Please design the surface that a conveyor belt slides on between its two drums.

Datum: the middle of the upper run's underside, x along the belt. The belt is polyurethane, 72 mm wide, and moves at 0.1 m/s with up to 5 N on it. The drums are 75 mm across and 73 mm long; their axes lie at x = ±187.5, 37.5 mm below the datum. The one at +x can move 4 mm either way. Side rails stand with inner faces 75 mm apart. M4 screws cross from rail to rail at x = -105, 0 and 105, 48 mm below the datum, into 12 mm tie bars, and these are what you can hang on. The returning belt runs 75 mm below.

The 30 mm blocks on the belt must not dip between bed and drum. Fifty a year, dry room, no lubrication.

The belt rubs here all day without lubricant, and a coating would wear through, so the bed is bare 304 stainless, 1.5 mm thick. It is folded to a channel 75 mm wide that fits between the rails. The flanges hang 56 mm down to take the three pairs of 4.5 mm holes, and the tie bars clamp them against the rails.

The drums decide the length. The flanges are 289 mm long and end 5.5 mm before the drums' widest point, so 1.5 mm is left when the movable drum comes fully in. The top can reach further because the drum curves away beneath it. It runs on as a 68 mm wide tongue at each end, 339 mm overall. That leaves 18 mm of belt unsupported before a drum's crest, 22 mm at full tension. A 30 mm block is long enough to reach across, but its middle leaves the tongue when its front edge is only 15 mm out, so for the last 3 to 7 mm the belt itself must carry it. It does so only while it is taut: with 20 N of pull in the belt, an aluminium block of 0.5 N makes it sag by at most 0.5 x 22 / (4 x 20) = 0.14 mm, which is no dip that matters.

With the whole 5 N at a tongue's tip, 25 mm out, the stress is about 5 MPa. One flat blank and two folds make the piece.

CAD program (OpenSCAD, mm):

```openscad
// Bed. Channel on which the belt slides; the origin is the middle of its top face.

$fn = 96;
eps = 0.01;

CLEAR_M4 = 4.5;
CONVEYOR_GAP = 75;
SUPPORT_H = 120;
BED_L = 339;
BED_T = 1.5;
BED_R = 1.5;
BED_TIP_W = 68;
BED_FLANGE_L = 289;
BED_FLANGE_H = 56;
SPACER_H = 72;
SPACER_XS = [-105, 0, 105];

// A rectangle from bottom to top whose two upper corners are rounded.
module round_top(width, bottom, top, radius) {
    hull() {
        translate([-width / 2, bottom])
            square([width, 1]);
        for (side = [-1, 1])
            translate([side * (width / 2 - radius), top - radius])
                circle(radius);
    }
}

// The section of folded sheet, with BED_R inside its bends.
module folded_section() {
    difference() {
        round_top(CONVEYOR_GAP, -BED_FLANGE_H, 0, BED_R + BED_T);
        round_top(CONVEYOR_GAP - 2 * BED_T, -BED_FLANGE_H - eps, -BED_T, BED_R);
    }
}

module bed() {
    difference() {
        union() {
            rotate([90, 0, 90])
                linear_extrude(BED_FLANGE_L, center = true)
                    folded_section();
            translate([-BED_L / 2, -BED_TIP_W / 2, -BED_T])
                cube([BED_L, BED_TIP_W, BED_T]);
        }
        for (x = SPACER_XS)
            translate([x, 0, SPACER_H - SUPPORT_H])
                rotate([90, 0, 0])
                    cylinder(h = CONVEYOR_GAP + 2, d = CLEAR_M4, center = true);
    }
}

bed();
```
